- Carries a small rubber pad that ends the closing stroke of hair scissors.
- Datum: a milled flat on the thumb ring, about 4 mm wide; the holder stands square to it.
- In the flat: an M2.5 x 0.45 hole with 4 mm of thread, countersunk to 3 mm at 90 degrees.
- The pad has a 3.2 mm shoulder, which must sit 3.1 mm above the flat, and a stem 1.95 mm across and 1.4 mm long, to be glued.
- Each closing presses along the axis with up to 18 N.
- A worn pad is replaced together with its holder.
- Water, oil, disinfectant; seen by the client.
- Needed: 5,000 a year.

This is a small round part with a thread, so I turn it from 303 stainless, which cuts freely and needs only tumbling and passivating to stay bright.

The body is a barrel, 4.2 mm at the middle and 3.5 mm at both ends. The upper end frames the 3.2 mm pad. The lower end seats outside the 3 mm countersink on a ring of 2.5 mm², where 18 N gives about 7 MPa.

The socket is 2 mm across and 1.6 mm deep. That leaves 0.025 mm round the stem and 0.2 mm below it for glue, a 0.75 mm wall at the mouth, and 1.5 mm of solid metal above the shoulder.

The 3 mm stud has a round relief under the shoulder, where the thread runs out. The countersink in the ring clears this round, so the holder tightens on its face and the pad's height is set by the 3.1 mm body alone.

The part in CadQuery (millimetres):

```python
"""Bumper holder."""

import math

import cadquery as cq

CHAMFER = 0.3
STUD_D = 2.5
STUD_L = 3
NECK_D, NECK_R = 1.9, 0.5  # the thread's round relief
HOLDER_D, HOLDER_END_D, HOLDER_H = 4.2, 3.5, 3.1
SOCKET_D, SOCKET_DEPTH = 2, 1.6


def stud():
    """An M2.5 stud below its shoulder at z = 0; the round relief blends into the shoulder."""
    r = STUD_D / 2
    relief_x = NECK_D / 2 + NECK_R
    relief_end = -NECK_R - math.sqrt(NECK_R**2 - (relief_x - r) ** 2)
    return (
        cq.Workplane("XZ")
        .lineTo(0, -STUD_L)
        .lineTo(r - CHAMFER, -STUD_L)
        .lineTo(r, CHAMFER - STUD_L)
        .lineTo(r, relief_end)
        .threePointArc((NECK_D / 2, -NECK_R), (relief_x, 0))
        .close()
        .revolve(360, (0, 0), (0, 1))
    )


pin = stud()
holder = (
    cq.Workplane("XZ")
    .lineTo(HOLDER_END_D / 2, 0)
    .threePointArc((HOLDER_D / 2, HOLDER_H / 2), (HOLDER_END_D / 2, HOLDER_H))
    .lineTo(0, HOLDER_H)
    .close()
    .revolve(360, (0, 0), (0, 1))
    .union(pin)
    .faces(">Z")
    .workplane(origin=(0, 0, HOLDER_H))
    .hole(SOCKET_D, SOCKET_DEPTH)
)

result = holder
```
